Design the turning output ring of a small reducer, 3,000 a year. All depths count from its output face. A link bolts on there with six M4 on 23 mm and an 11 mm pilot, and covers 31 mm of the face; no grease may pass it. A lip seal for a 31 mm shaft runs from 0.7 to 4.7 mm.

Thirty crossed rollers of 3 mm circle at 9 mm on Ø35, inside a fixed ring with a bore of 35.4 mm. At 10.5 mm a thin cup's boss, Ø23, brings in the torque. Round the boss spreads the cup's floor, 12.7 mm down, which flexes and must not be touched. The boss has three 2.55 mm dowel holes on 15 mm in line with link screws, and six 4.5 mm holes on 17 mm turned 30 degrees from them. Its M4 screws reach 5.6 mm past the seat, and a 10.98 mm spigot enters 3 mm. The ring passes 17 Nm and a tilt of 41 Nm.

The race and the seal's track must be hard, while fifteen small holes sit close behind them. The ring is therefore 100Cr6, turned and tapped, then hardened by induction only at race and track, and ground there. The threads stay soft and tough.

The boss seats only 1.5 mm below the rollers' plane, but the race needs about 1.9 mm on that side. So the ring reaches down round the boss: the seat lies in a recess of Ø24, 1.8 mm deep, and the ring is 12.3 mm high in all, which leaves 0.4 mm to the cup's floor. The land beside the race is Ø34.6, which leaves 0.4 mm to the fixed ring.

The link's threads are 8 mm deep. The cup's screw holes go right through. Each dowel stops on a step, with a 2.3 mm hole above it to push it out by. An O-ring groove from Ø28.3 to Ø30.3 encloses all these holes, so the link closes them once its screws are set with sealant.

CAD program (build123d, mm):

```python
"""Inner ring; z = 0 is its underside, and the output face lies on top at z = 12.3. Its bore and through holes lie inside the face O-ring, so the link that is bolted on shuts them."""

from math import radians, sqrt, tan
from build123d import *

M4 = (4, 0.7)
EDGE = 0.3
BIG_EDGE = 0.5
ROOT = 0.5
MOUTH, FACE_MOUTH = 0.15, 0.05  # depth of the slope for the seal's lip; the holes of the output face are only deburred
POINT_ANGLE, LEAD_ANGLE = 140, 20  # of the tap drill; of the slope that leads the seal's lip in
NECK_TOP = 18
FACE_GROOVE = (28.3, 1, 0.45)
RING_H = 11.3
COLLAR_H = 4.2
RACE_D, RACE_Z = 35, 7  # height above the fixed ring's mounting face, which lies 16 below the output face
ROLLER_D = 3
RACE_W, RELIEF_W = ROLLER_D, 0.4  # between opposite flanks, preloaded by the grade of the rollers; grease groove in each root
RACE_HALF = RACE_W / sqrt(2)  # from the rollers' centre to a corner of the race
OUTPUT_D, OUTPUT_PROUD, OUTPUT_BORE = 31, 0.5, 11  # size 14 output: pilot 11 H7
LAND_D, LAND_H = 34.6, 6.6
SEAT_D, SEAT_SUNK = 24, 1.8  # the cup's boss sits in a recess, which lets the cup be longer
OUTPUT_PCD = 23
OUTPUT_N = 6
OUTPUT_TAP, OUTPUT_DRILL = 8, 9.1  # depths
CUP_PCD, CUP_N, CUP_ANGLE = 17, 6, 30
DOWEL_PCD, DOWEL_N, DOWEL_D = 15, 3, 2.5
DOWEL_SEAT, DOWEL_VENT = 5.7, 2.3  # each dowel stops on a step, under a narrower hole to push it out by
CUP_L = 22.5
MOTOR_FACE, RIM_Z = 7, 8
JOINT_Z = MOTOR_FACE + NECK_TOP
ROLLER_Z = JOINT_Z + RACE_Z
SHOULDER_Z = JOINT_Z + RING_H
OUTPUT_Z = SHOULDER_Z + COLLAR_H + OUTPUT_PROUD
SEAT_Z = RIM_Z + CUP_L
INNER_Z = SEAT_Z - SEAT_SUNK
INNER_H = OUTPUT_Z - INNER_Z


def rims(part, *places):
    """The circular edges about the axis at these (diameter, z)."""
    circles = part.edges().filter_by(GeomType.CIRCLE)
    return [e for e in circles for d, z in places if abs(2 * e.radius - d) < 1e-3 and (e.arc_center - Vector(0, 0, z)).length < 1e-3]


def blind_thread(thread, depth, drilled, mouth):
    """A countersunk, tapped hole downward from z = 0, with the tap drill's hole under it."""
    r, core = thread[0] / 2, (thread[0] - thread[1]) / 2
    with BuildPart(mode=Mode.PRIVATE) as hole:
        with BuildSketch(Plane.XZ):
            Polygon((0, 0), (r + mouth, 0), (r, -mouth), (r, -depth), (core, -depth), (core, -drilled),
                    (0, -drilled - core / tan(radians(POINT_ANGLE / 2))), align=None)
        revolve(axis=Axis.Z)
    return hole.part


def lead_length(depth):
    return depth / tan(radians(LEAD_ANGLE))


def race_section():
    """The square channel of the rollers with its two grease grooves, about (RACE_D / 2, 0)."""
    with BuildSketch(mode=Mode.PRIVATE) as sketch:
        with Locations((RACE_D / 2, 0)):
            Rectangle(RACE_W, RACE_W, rotation=45)
            Rectangle(2 * RACE_HALF, RELIEF_W)
    return sketch.sketch


groove_d, groove_w, groove_depth = FACE_GROOVE
with BuildPart() as ring:
    with BuildSketch(Plane.XZ):
        Polygon(
            (OUTPUT_BORE / 2, SEAT_SUNK), (SEAT_D / 2, SEAT_SUNK), (SEAT_D / 2, 0), (LAND_D / 2, 0), (LAND_D / 2, LAND_H), (OUTPUT_D / 2, LAND_H),
            (OUTPUT_D / 2, INNER_H - lead_length(MOUTH)), (OUTPUT_D / 2 - MOUTH, INNER_H), (OUTPUT_BORE / 2, INNER_H), align=None)
        with Locations((0, ROLLER_Z - INNER_Z)):
            add(race_section(), mode=Mode.SUBTRACT)
    revolve(axis=Axis.Z)
    chamfer(rims(ring, (OUTPUT_BORE, INNER_H)), BIG_EDGE)
    chamfer(rims(ring, (OUTPUT_BORE, SEAT_SUNK), (SEAT_D, 0), (LAND_D, 0), (LAND_D, LAND_H)), EDGE)
    fillet(rims(ring, (OUTPUT_D, LAND_H)), ROOT)
    with BuildSketch(Plane.XY.offset(INNER_H)):
        Circle(groove_d / 2 + groove_w)
        Circle(groove_d / 2, mode=Mode.SUBTRACT)
    extrude(amount=-groove_depth, mode=Mode.SUBTRACT)
    hole = blind_thread(M4, OUTPUT_TAP, OUTPUT_DRILL, FACE_MOUTH)
    with Locations((0, 0, INNER_H)):
        with PolarLocations(OUTPUT_PCD / 2, OUTPUT_N):
            add(hole, mode=Mode.SUBTRACT)
        with PolarLocations(CUP_PCD / 2, CUP_N, CUP_ANGLE):
            CounterSinkHole(M4[0] / 2, M4[0] / 2 + FACE_MOUTH, counter_sink_angle=90)
        with PolarLocations(DOWEL_PCD / 2, DOWEL_N):
            CounterSinkHole(DOWEL_VENT / 2, DOWEL_D / 2, counter_sink_angle=90)
    with PolarLocations(DOWEL_PCD / 2, DOWEL_N):
        Hole(DOWEL_D / 2, SEAT_SUNK + DOWEL_SEAT)

result = ring.part
```
